Each driven wheel of a 0.9 kg toy car turns on its own short axle, which carries about 3 N of weight and up to 0.07 N m from a plastic gear to a plastic rim, indoors. Measured outward from the car's centre plane, the gearbox has bearing bores of 3.2 mm at 29.1 to 32 and at 48 to 51.4, the gear between them grips from 40 to 47.7 in a 2.95 mm bore, the rim grips from 65.5 to the floor of its 2.95 mm bore at 72.6, and a fixed strut ends at 27.4 to back the axle while the rim is pressed on. The gearbox splits along the axle's centreline, so the axle is laid in, and 200,000 are used each year.

The rim is pushed on last, with the gearbox already closed, so something must take the pressing force. A head of 5 x 1 mm on the inner end does it: it sits 0.2 mm from the strut and passes the push straight into it. The same head stops the axle from being pulled out through the 3.2 mm bearing.

A headed pin is made from wire with hardly any waste, so it is cold-headed in C10C steel and nickel plated. The shank is 3 mm and 44 mm long, which brings its tip to the floor of the rim's bore and so sets the wheel's place.

Two knurls lie only where gear and rim grip. The bearing lengths between stay smooth. With 3 N at the wheel, about 16 mm outside the outer bearing, bending is 49 N mm / 2.65 mm³ = 18 MPa, which leaves a large reserve for knocks.

The part in FreeCAD (millimetres):

```python
"""Half axle. The underside of its head is z = 0, 28.6 mm from the car's centre plane; the shank runs outward along -z."""

import FreeCAD as App
import Part
from FreeCAD import Vector

PIN_D = 3.0
PIN_HEAD_D, PIN_HEAD_H = 5.0, 1.0
TRACK = 132.0
RIM_FLOOR = 6.6  # from the wheel's middle to the floor of its bore: each rim is pressed on until the axle stops there
MOTOR_FACE = 29.0
AXLE_HEAD_X = MOTOR_FACE - 0.4
HALF_AXLE_L = TRACK / 2 + RIM_FLOOR - AXLE_HEAD_X

r, head = PIN_D / 2, PIN_HEAD_D / 2
length = HALF_AXLE_L
point = 0.3

# Every round pin or shaft that is pressed in is knurled where it grips; the knurls are drawn plain
pin = Part.makeCone(r - point, r, point, Vector(0, 0, -length))
pin = pin.multiFuse([
    Part.makeCylinder(r, length - point, Vector(0, 0, point - length)),
    Part.makeCylinder(head, PIN_HEAD_H - 0.3),
    Part.makeCone(head, head - 0.3, 0.3, Vector(0, 0, PIN_HEAD_H - 0.3)),
]).removeSplitter()

result = pin
Part.show(result)
```
